Seven cables and hoses rise through the middle of a robot's base joint, in a bundle 18 mm across. Round them spins the reducer's hollow input shaft, 36 mm in bore, at up to 5,000 rpm. Design the piece that keeps the two apart.

Datum: the reducer's mounting face, z up. The shaft ends at z -30. A pulley on it, 45 mm in bore, goes on down to z -38. The reducer's output face is at z 44; in its middle is an opening 45.6 mm across, where the shaft's upper end spins at z 43.5. The turret screwed onto that face has a round recess over it, 50.2 mm across and 3.1 mm deep, with a 34 mm cable hole above. The piece should turn with the turret, ±170°, and be held without screws.

The cables twist and slide a little inside it. Greasy air, room temperature. 1,200 a year.

Cables rub on the inside and a shaft spins outside, so the tube should be smooth, slippery and harmless if touched. Acetal is all three, and turning from bar needs no mould.

- The bore is 25 mm, 7 mm more than the bundle, so the lines can twist.
- With a 1.5 mm wall the outside is 28 mm, which leaves 4 mm all round to the spinning shaft.
- A flange 50 mm across and 3 mm thick drops into the turret's recess and is shut in by the reducer's face, with 0.1 mm of play. It needs no screws. It overlaps that face by 2.2 mm all round the opening, and its underside clears the shaft's upper end by 0.5 mm.
- The tube reaches down to z -34, 4 mm past the shaft's end, so no cable meets that edge. The last 4 mm of the pulley's bore stays uncovered, but it lies 10 mm outside the tube's bore.

The model, in OpenSCAD:

```openscad
// J1 guide tube.

$fn = 96;

length = 44;
shaft_d = 45;
shaft_out = 30;
tube_d = 28;
tube_flange_d = shaft_d + 5;
tube_wall = 1.5;
tube_flange = 3;
reach = shaft_out + 4;

function unit(v) = v / norm(v);

// A turned section, drawn anticlockwise, with its outside corners broken.
function chamfered(points, size = 0.4) =
    let (n = len(points))
    [for (i = [0 : n - 1])
        let (
            here = points[i],
            a = unit(here - points[(i + n - 1) % n]),
            b = unit(points[(i + 1) % n] - here)
        )
        each (cross(a, b) > 0.99 ? [here - a * size, here + b * size] : [here])
    ];

module guide_tube_section() {
    outside = tube_d / 2;
    top = length + tube_flange;
    polygon(chamfered([
        [outside - tube_wall, -reach],
        [outside, -reach],
        [outside, length],
        [tube_flange_d / 2, length],
        [tube_flange_d / 2, top],
        [outside - tube_wall, top]
    ]));
}

rotate_extrude() guide_tube_section();
```
